- Soft cover for the fixed handle of a hand tool; it spreads a hard squeeze over the fingers and stops the hand sliding forward.
- Datum: the handle's free end and its outer face, the one away from the other handle.
- The aluminium handle is 25 mm wide for 73 mm, then widens to 27.4 mm at 113 mm. It is 10.5 mm deep near the end and 12 mm at 120 mm.
- A 2 mm wire loop hinges through cover and handle, 3.5 mm from the end and 8 mm in from the outer face. It must stay wherever it is swung. Its legs are 30 mm apart inside and 41 mm long.
- When the tool closes, a pad on the other handle lands here, between 1 and 35 mm from the end. It should stop 2.7 mm above the handle's inner face.
- Hands may be wet or gloved. No glue.
- 30,000 a year.

A sleeve of thermoplastic elastomer can hold by its own stretch. The room inside is moulded 0.35 to 0.55 mm a side smaller than the handle over most of its length, and opens toward the mouth so that the core draws out and the handle enters.

The grip is 119 mm long and closed at the end. The outer side stands 5.5 mm off the handle and rises to 8.3 mm near the mouth as a guard for the hand. Four flutes, 1.4 mm deep, cross this thick side, where they do not weaken the thin walls. The inner side is drawn 2.7 mm above the handle, where the closing stop is wanted. Its wall is moulded 3.25 mm thick, though, and stretched on it stands about 3.1 mm, so the pad touches some 0.4 mm early and the stop is missed. The inner side must come down toward the end, with -12.75 in place of -13.2 in the last of the GRIP_ROWS: the wall is then moulded about 2.8 mm thick under the pad and stands 2.7 mm when stretched.

Toward the end the cover is moulded 29 mm wide. On the 25 mm handle its two walls of 2.5 mm, thinned a little by the stretch, bring it to about 29.9 mm, so the loop's legs have hardly 0.1 mm a side and may brush it. The soft walls yield, and the rubbing helps the loop to stay put. The holes for the loop are only 1.6 mm across. They pinch the 2 mm wire and hold it at any angle, and the wire in turn pins the grip to the handle.

CAD program (FreeCAD, mm):

```python
"""Lower grip, the cover of the fixed handle.

x runs from the grip's mouth, with the handle's free end at x = 116, and z outward from the handle's outer face.
BODY_BOTTOM, HANDLE_TOP, LOWER_GRIP_X and LOOP_PIVOT are places in the whole tool.
"""

import FreeCAD as App
import Part
from FreeCAD import Vector
from math import radians, sin, tan

EDGE_R = 1
BODY_BOTTOM = 44.5
HANDLE_TOP = 55
ROOT_HALF = 13.7
HANDLE_HALF = 12.5
GRIP_ROWS = [(-2, 15.8, 3.5, -13.8), (4, 15.9, 5.6, -13.8), (11, 16.1, 8.3, -14), (15, 15.8, 7.3, -14),
             (19, 15.3, 6, -13.8), (38, 14.7, 5.3, -13.8), (44, 14.5, 5.6, -13.2), (124, 14.5, 5.5, -13.2)]
GRIP_L = 119
LOWER_GRIP_X = 147
BACK_R = 8
BELLY_R = 4
GRIP_DRAFT = 2
RAKE = 8
PANEL_DEPTH, FLUTE_DEPTH, FLUTE_X, FLUTE_PITCH, FLUTE_W = 0.7, 1.4, 51.5, 9, 2.8
FLUTES = [FLUTE_X + k * FLUTE_PITCH for k in range(4)]
THUMB_PANEL = [(14.5, 10), (16.5, -5.5), (36.5, -5.5), (45, 10)]
THUMB_PAD = [(17.5, 10), (19.8, -2.2), (34, -2.2), (40, 10)]
END_PANEL = [(84.5, 10), (93.5, -6), (109, -6), (108.5, 10)]
END_PAD = [(87.5, 10), (96, -3), (106, -3), (105, 10)]
FINGER_PANEL = [(41, -16), (48.5, -6), (84.5, -6), (90.5, -16)]
ROOM_ROWS = [(-3, 0), (14, 0.35), (43, 0.4), (116.5, 0.55)]  # x and interference a side
LOWER_ROOM = ([ROOT_HALF, 13.3, HANDLE_HALF, HANDLE_HALF], HANDLE_TOP - BODY_BOTTOM, EDGE_R, (1.5, 1.1, 0.4, 0))
LOOP_PIVOT = (259.5, 52.5)
LOOP_GRIP_HOLE_D = 1.6  # the soft grip pinches the wire, so that the loop stays where it is put


def outline(x, corners, radii):
    """A wire across the grip at x through corners, rounded by one radius for each."""
    points = [Vector(x, *corner) for corner in corners]
    edges = []
    for i, (corner, radius) in enumerate(zip(points, radii)):
        u = (points[i - 1] - corner).normalize()
        v = (points[(i + 1) % len(points)] - corner).normalize()
        half_angle = u.getAngle(v) / 2
        reach = radius / tan(half_angle)
        start, end = corner + u * reach, corner + v * reach
        if i:
            edges.append(Part.LineSegment(last, start).toShape())
        else:
            first = start
        if radius:
            middle = corner + (u + v).normalize() * (radius / sin(half_angle) - radius)
            edges.append(Part.Arc(start, middle, end).toShape())
        last = end
    edges.append(Part.LineSegment(last, first).toShape())
    return Part.Wire(edges)


def side_point(x, z, half=20):
    """A point of the side view, set off so that an extrusion of 2 * half goes through the whole width."""
    return Vector(x, half, z)


def side_face(corners):
    """A side outline with sharp corners."""
    points = [side_point(*corner) for corner in corners]
    return Part.Face(Part.makePolygon(points + points[:1]))


def across(corners, radius, grow=0):
    """A rounded side outline, drawn through the whole width."""
    side = side_face(corners)
    if grow:
        side = side.makeOffset2D(grow, 2)  # 2 keeps the corners sharp
    bar = side.extrude(Vector(0, -40, 0))
    return bar.makeFillet(radius + grow, [e for e in bar.Edges if abs(e.Curve.Direction.y) > 0.999])


def flute(x, z, length, width):
    """An upright slot centred on x and z, drawn through the whole width."""
    r = width / 2
    low, high = z - length / 2 + r, z + length / 2 - r
    edges = [
        Part.LineSegment(side_point(x - r, high), side_point(x - r, low)),
        Part.Arc(side_point(x - r, low), side_point(x, low - r), side_point(x + r, low)),
        Part.LineSegment(side_point(x + r, low), side_point(x + r, high)),
        Part.Arc(side_point(x + r, high), side_point(x, high + r), side_point(x - r, high)),
    ]
    return Part.Face(Part.Wire([e.toShape() for e in edges])).extrude(Vector(0, -40, 0))


def grip_shape(inset=0):
    """A grip's outside, or the floor of grooves that lie inset under it."""
    sections = []
    for k in range(37):
        x = GRIP_ROWS[0][0] + k * (GRIP_ROWS[-1][0] - GRIP_ROWS[0][0]) / 36
        a, b = next(pair for pair in zip(GRIP_ROWS, GRIP_ROWS[1:]) if x <= pair[1][0])
        _, half, back, belly = (p + (q - p) * (x - a[0]) / (b[0] - a[0]) for p, q in zip(a, b))
        half, back, belly = half - inset, back - inset, belly + inset
        lean = half * tan(radians(GRIP_DRAFT))
        corners = [(0, back), (-half, back - lean), (-half, belly + lean), (0, belly), (half, belly + lean), (half, back - lean)]
        sections.append(outline(x, corners, [0, BACK_R - inset, BELLY_R - inset, 0, BELLY_R - inset, BACK_R - inset]))
    return Part.makeLoft(sections, True, False, False, 8)


def grip_room(halves, depth, edge_r, flares):
    """The room in a grip, smaller all round than its handle; the flares deepen its rows toward the mouth."""
    sections = []
    for (x, tight), half, flare in zip(ROOM_ROWS, halves, flares):
        side, belly = half - tight, tight - depth - flare
        sections.append(outline(x, [(0, -tight), (-side, -tight), (-side, belly), (0, belly)], [0, edge_r, edge_r, 0]))
    # one side of the room, mirrored to the other
    room = Part.makeLoft(sections, True, True)
    return room.fuse(room.mirror(Vector(0, 0, 0), Vector(0, 1, 0))).removeSplitter()


def plain_grip(rake, panels):
    """Thumb guard, sunk panels, two pads and four flutes."""
    bars = [across(panel, 1.5) for panel in panels]
    sunk = bars[0].multiFuse(bars[1:])

    bars = [flute(x, 6.5, 10, FLUTE_W) for x in FLUTES]
    for pad in (THUMB_PAD, END_PAD):
        bars.append(across(pad, 1, 0.8).cut(across(pad, 1)))
    grooves = bars[0].multiFuse(bars[1:])

    # the raked mouth and the square end
    run = 30 * tan(radians(rake))
    length = side_face([(-run, 30), (run, -30), (GRIP_L, -30), (GRIP_L, 30)]).extrude(Vector(0, -40, 0))
    grip = grip_shape().common(length)
    for end, radius in ((min, 1.5), (max, 3.5)):
        flats = [f for f in grip.Faces if isinstance(f.Surface, Part.Plane)]
        grip = grip.makeFillet(radius, end(flats, key=lambda f: f.CenterOfMass.x).Edges)

    for bars, depth in ((sunk, PANEL_DEPTH), (grooves, FLUTE_DEPTH)):
        grip = grip.cut(bars.cut(grip_shape(depth)))
    return grip


loop_hole = Part.makeCylinder(
    LOOP_GRIP_HOLE_D / 2,
    40,
    side_point(LOOP_PIVOT[0] - LOWER_GRIP_X, BODY_BOTTOM - LOOP_PIVOT[1]),
    Vector(0, -1, 0),
)

result = (
    plain_grip(RAKE, [THUMB_PANEL, END_PANEL, FINGER_PANEL])
    .cut(grip_room(*LOWER_ROOM))
    .cut(loop_hole)
)
Part.show(result)
```
